The induction-heated ring of an epitaxy reactor turns at 20 rpm and must float and spin eight 170 mm, 450 g satellites (175 mm clear each) at up to 1,600 °C in hydrogen and hydrogen chloride; 150 are needed a year, within 730 x 20 mm. Angles run anticlockwise from the hub's dowel (6 mm, 3 mm proud, radius 148 mm): eight 4 mm argon outlets lie on 316 mm from 28.45° in a 348 mm face round a 266 mm spigot, and three key pins, 7.9 x 22.5 mm, stand 9.9 mm into the bore at 60°, 180° and 300°, any one of them passing up to 100 N. It also takes 3 mm centring pins, 6 x 7 mm cover pins (four on 319 mm from 0°, sixteen on 624 mm, 7° either side of every 45°), and M8 x 1.25 plugs, 16 mm under an 11 x 4 mm head, that close gas passages at the rim.

Graphite takes induction heat and can be cut from a slice, so the ring is turned, then milled and drilled. It gets a 0.1 mm silicon carbide skin, save in the port threads and the key sockets, which stay bare: skinned, an 8 mm socket would close to 7.8 mm and refuse its 7.9 mm pin. Graphite cement holds the pins.

- Stations lie on 476 mm, 182 mm apart, so the 175 mm clearances fit inside a 660 mm rim.
- Three spiral grooves a station, 11 mm wide, get shallower from 1 to 0.4 mm. Gas spills over the land to lift the satellite and drags it round.
- Two straight 5 mm bores from the rim feed three 1.2 mm throttles. The skewed main bore also meets a 4 mm inlet.
- The plug heads need 12 mm ports; 18 mm of thickness leaves 3 mm above and below.
- The underside has a 350 mm recess, 1.5 mm deep, to lap as a seal. A 7 x 12 mm slot in it takes the dowel, so the disc beds only one way.
- Key sockets are 8 mm, reamed 12 mm deep, with a countersunk mouth.

The model, in FreeCAD:

```python
"""Disc, its underside on z = 0.

Angles here run from +x, 90 degrees anticlockwise of the hub's dowel: add 90 to get the brief's.
"""

import math
import FreeCAD as App
import Part
from FreeCAD import Vector

DISC_D, BORE_D, THICK, EDGE = 660, 268, 18, 1
MID = THICK / 2
COAT = 0.1  # the silicon carbide skin, which all sizes leave out
SEAT_D, SEAT_DEPTH = 350, 1.5  # lapped seat that seals the inlets on the reactor's hub
INDEX_W, INDEX_L, INDEX_DEPTH = 7, 12, 4
INDEX_R, INDEX_ANGLE = 148, 270  # opposite the one key pin that is in line with an inner hole
STATIONS, STATION_CIRCLE = 8, 476
STATION_ANGLES = [(i + 0.5) * 360 / STATIONS for i in range(STATIONS)]
PIVOT_PIN, PIVOT_PLAY = 3, 0.1  # shank of the reactor's stepped centring pin; the satellite turns on its tip, 1 across
PIVOT_D = PIVOT_PIN + PIVOT_PLAY + 2 * COAT
PIVOT_DEPTH = 7
GROOVES, GROOVE_W = 3, 11
FEED_D, FEED_R, FEED_ANGLE = 1.2, 24.5, 70  # a throttle at the root of each groove; 1 once coated
SPIRAL_HEADING, SPIRAL_RADII, SPIRAL_ARC = 131, (29, 42, 55, 68), 55
ROOT_DEPTH, TIP_DEPTH = 1, 0.4  # depths
COVER_D, COVER_DEPTH = 6.5, 8
OUTER_CIRCLE, OUTER_SPREAD = 624, 7
INNER_CIRCLE, INNER_HOLES = 319, 4
GAS_D, SKEW = 5, 20
OVERRUN, SHORT = 2.5, 1  # the main bore ends past the inlet, the branch short of the main's axis
INLET_D, INLET_CIRCLE = 4, 316
PLUG_D = 8
PORT_D, PORT_FLOOR, PORT_THREAD, PORT_CORE, PORT_DEPTH = 12, 5.5, 23.5, 6.8, 27.5  # depths from the rim
KEYS = 3
KEY_ANGLE = 90
SOCKET_D, SOCKET_DEPTH, SOCKET_MOUTH = 8, 12, 10  # reamed; the pin's skin ends within the countersunk mouth
POINT = 0.3  # height of a 118 degree drill point over its diameter
ORIGIN, X, Z = Vector(0, 0, 0), Vector(1, 0, 0), Vector(0, 0, 1)


def polar(radius, angle):
    return Vector(radius * math.cos(math.radians(angle)), radius * math.sin(math.radians(angle)), 0)


def crossing(point, way, diameter):
    """Where a line through the point runs out of a circle about the disc's axis."""
    return point + way * (math.sqrt((diameter / 2) ** 2 - point.cross(way).z ** 2) - point.dot(way))


def mouth(point, way):
    """The mouth of a level hole at mid-thickness, with x pointing out of it."""
    return App.Placement(point + Z * MID, App.Rotation(X, way))


def at_stations(*shapes):
    return [shape.rotated(ORIGIN, Z, angle) for angle in STATION_ANGLES for shape in shapes]


def level_hole(place, profile):
    """The room of a level hole, turned from its (x, diameter) steps."""
    points = [Vector(x, 0, diameter / 2) for x, diameter in profile]
    face = Part.Face(Part.makePolygon(points + points[:1]))
    return face.revolve(ORIGIN, X, 360).transformed(place.toMatrix())


CENTRE = Vector(STATION_CIRCLE / 2, 0, 0)
GROOVE_ANGLES = [i * 360 / GROOVES for i in range(GROOVES)]
FEEDS = [CENTRE + polar(FEED_R, FEED_ANGLE + angle) for angle in GROOVE_ANGLES]
MAIN_WAY, BRANCH_WAY = polar(1, -SKEW), polar(1, SKEW)
MAIN_RIM, BRANCH_RIM = crossing(FEEDS[1], MAIN_WAY, DISC_D), crossing(FEEDS[0], BRANCH_WAY, DISC_D)
INLET = crossing(FEEDS[1], MAIN_WAY, INLET_CIRCLE)
JUNCTION = BRANCH_RIM - BRANCH_WAY * (
    (BRANCH_RIM - MAIN_RIM).cross(MAIN_WAY).z / BRANCH_WAY.cross(MAIN_WAY).z
)
MAIN_L, BRANCH_L = (MAIN_RIM - INLET).Length + OVERRUN, (BRANCH_RIM - JUNCTION).Length - SHORT
KEY_WAYS = [polar(1, KEY_ANGLE + i * 360 / KEYS) for i in range(KEYS)]
SOCKETS = [mouth(way * (BORE_D / 2), way * -1) for way in KEY_WAYS]
OUTER = [polar(OUTER_CIRCLE / 2, i * 360 / STATIONS + side * OUTER_SPREAD) for i in range(STATIONS) for side in (-1, 1)]
INNER = [polar(INNER_CIRCLE / 2, i * 360 / INNER_HOLES) for i in range(INNER_HOLES)]


def spiral():
    """A groove's centre line: tangent arcs from its feed hole outward, anticlockwise.

    Gives the centre, radius and start angle of each arc, and the end point.
    """
    point, heading, arcs = polar(FEED_R, FEED_ANGLE), SPIRAL_HEADING, []
    for radius in SPIRAL_RADII:
        centre = point + polar(radius, heading + 90)
        arcs.append((centre, radius, heading - 90))
        heading += SPIRAL_ARC
        point = centre + polar(radius, heading - 90)
    return arcs, point


SPIRAL, TIP = spiral()
TIP_R = TIP.Length


def groove_depth(radius):
    """The floor rises evenly outward, so that the gas spills over the land."""
    return ROOT_DEPTH + (TIP_DEPTH - ROOT_DEPTH) * (radius - FEED_R) / (TIP_R - FEED_R)


def arc(centre, radius, start, sweep):
    return Part.makeCircle(radius, centre, Z, start, start + sweep)


def station_grooves():
    """The room of one station's three grooves, under the top face."""
    reach = TIP_R + GROOVE_W
    half = GROOVE_W / 2
    edges = [arc(centre, radius + half, start, SPIRAL_ARC) for centre, radius, start in SPIRAL]
    edges.append(arc(TIP, half, SPIRAL[-1][2] + SPIRAL_ARC, 180))
    edges += [arc(centre, radius - half, start, SPIRAL_ARC) for centre, radius, start in reversed(SPIRAL)]
    edges.append(arc(polar(FEED_R, FEED_ANGLE), half, SPIRAL[0][2] + 180, 180))
    groove = Part.Face(Part.Wire(edges)).extrude(Vector(0, 0, -groove_depth(0)))

    floor = Part.Face(Part.makePolygon([
        Vector(0, 0, -groove_depth(0)),
        Vector(0, 0, -MID),
        Vector(reach, 0, -MID),
        Vector(reach, 0, -groove_depth(reach)),
        Vector(0, 0, -groove_depth(0)),
    ])).revolve(ORIGIN, Z, 360)
    groove = groove.cut(floor)
    return [groove.rotated(ORIGIN, Z, angle).translated(CENTRE + Z * THICK) for angle in GROOVE_ANGLES]


disc = Part.makeCylinder(DISC_D / 2, THICK)
disc = disc.cut(Part.makeCylinder(BORE_D / 2, THICK))
disc = disc.cut(Part.makeCylinder(SEAT_D / 2, SEAT_DEPTH))
bore_and_rim_edges = [
    e for e in disc.Edges
    if isinstance(e.Curve, Part.Circle) and abs(e.Curve.Radius - SEAT_D / 2) > 1
]
disc = disc.makeChamfer(EDGE, bore_and_rim_edges)

# Index slot
r = INDEX_W / 2
x1, x2 = INDEX_R - INDEX_L / 2 + r, INDEX_R + INDEX_L / 2 - r
slot = Part.Wire([
    Part.LineSegment(Vector(x1, -r, SEAT_DEPTH), Vector(x2, -r, SEAT_DEPTH)).toShape(),
    Part.Arc(Vector(x2, -r, SEAT_DEPTH), Vector(x2 + r, 0, SEAT_DEPTH), Vector(x2, r, SEAT_DEPTH)).toShape(),
    Part.LineSegment(Vector(x2, r, SEAT_DEPTH), Vector(x1, r, SEAT_DEPTH)).toShape(),
    Part.Arc(Vector(x1, r, SEAT_DEPTH), Vector(x1 - r, 0, SEAT_DEPTH), Vector(x1, -r, SEAT_DEPTH)).toShape(),
])
index = Part.Face(slot).extrude(Vector(0, 0, INDEX_DEPTH))
disc = disc.cut(index.rotated(ORIGIN, Z, INDEX_ANGLE))

# Top face
pivot = Part.makeCylinder(PIVOT_D / 2, PIVOT_DEPTH, CENTRE + Z * (THICK - PIVOT_DEPTH))
disc = disc.cut(at_stations(pivot, *station_grooves()))
disc = disc.cut([
    Part.makeCylinder(COVER_D / 2, COVER_DEPTH, point + Z * (THICK - COVER_DEPTH)) for point in OUTER + INNER
])

# Gas runs from the inlet in the hub seat through the bores to the feed holes,
# with tapped ports for the plugs
for place, length in (mouth(MAIN_RIM, MAIN_WAY), MAIN_L), (mouth(BRANCH_RIM, BRANCH_WAY), BRANCH_L):
    run = level_hole(place, [
        (PORT_FLOOR, 0),
        (PORT_FLOOR, PORT_D),
        (-PORT_FLOOR, PORT_D),
        (-PORT_FLOOR, PLUG_D),
        (-PORT_THREAD, PLUG_D),
        (-PORT_THREAD, PORT_CORE),
        (-PORT_DEPTH, PORT_CORE),
        (-PORT_DEPTH - POINT * (PORT_CORE - GAS_D), GAS_D),
        (-length, GAS_D),
        (-length, 0),
    ])
    disc = disc.cut(at_stations(run))
disc = disc.cut(at_stations(Part.makeCylinder(INLET_D / 2, MID, INLET)))
disc = disc.cut(at_stations(*[Part.makeCylinder(FEED_D / 2, MID, feed + Z * MID) for feed in FEEDS]))

# Reamed sockets for the key pins
disc = disc.cut([
    level_hole(place, [
        (SOCKET_DEPTH, 0),
        (SOCKET_DEPTH, SOCKET_MOUTH),
        (0, SOCKET_MOUTH),
        (-(SOCKET_MOUTH - SOCKET_D) / 2, SOCKET_D),
        (-SOCKET_DEPTH, SOCKET_D),
        (-SOCKET_DEPTH - POINT * SOCKET_D, 0),
    ])
    for place in SOCKETS
])

result = disc
Part.show(result)
```
